A pallet truck charges through two brass strips in its front skirt. This block holds them and keeps them apart from the steel. Datum: the middle between the strips, on the skirt's inner face.

- Strips: 108 by 17 by 10 mm, corners of 4 mm radius, lying level, 22 mm apart between centres. Their faces stand 6 mm in front of the datum face.
- Each strip is held from behind by two M4 screws at 25 mm left and right, in brass sleeves of 6 mm outside diameter that also carry the current.
- The skirt's window is 114 by 45 mm. Beside it the skirt has four 5.5 mm holes, 94 mm left and right and 13 mm above and below the datum, for M5 screws that come from the front and thread into the block.
- Batteries stand 15.5 mm behind the skirt, from 52 mm outward.
- Up to 58.4 V and 20 A; sprung contacts push on the strips at each docking.
- 200 a year.

The batteries allow 15.5 mm of depth, so the block is 14 mm thick. Pockets 4 mm deep locate the 10 mm strips and leave their faces the wanted 6 mm in front. The pockets have 0.3 mm of play, and a 4.7 mm wall stands between them.

Acetal insulates, mills cleanly and takes up little water. It creeps under a screw, though, so the brass sleeves pass through 6.2 mm holes and take the clamping themselves. The plastic only locates the strips.

At 206 by 56 mm the block overlaps the window all round, and the docking push goes into four M5 fixings at its ends, well away from live metal. A mould would not pay at 200 a year, so it is milled from plate.

The model, in CadQuery:

```python
"""Contact insulator."""

import cadquery as cq

STRIP_L = 108
STRIP_W = 17
STRIP_R = 4
STRIP_PITCH = 22
STRIP_SCREWS = 50
INSULATOR = (206, 56, 14)
INSULATOR_SCREWS = (188, 26)
STRIP_SEAT = 4
STRIP_PLAY = 0.3
SLEEVE_HOLE = 6.2

seats = (
    cq.Workplane("XY")
    .rarray(1, STRIP_PITCH, 1, 2)
    .rect(STRIP_L + STRIP_PLAY, STRIP_W + STRIP_PLAY)
    .extrude(-STRIP_SEAT)
    .edges("|Z")
    .fillet(STRIP_R)
)

result = (
    cq.Workplane("XY")
    .box(*INSULATOR, centered=(True, True, False))
    .translate((0, 0, -INSULATOR[2]))
    .cut(seats)
    .copyWorkplane(cq.Workplane("XY"))
    .rarray(STRIP_SCREWS, STRIP_PITCH, 2, 2)
    .hole(SLEEVE_HOLE)
    .copyWorkplane(cq.Workplane("XY"))
    .rarray(*INSULATOR_SCREWS, 2, 2)
    .hole(5)
)
```
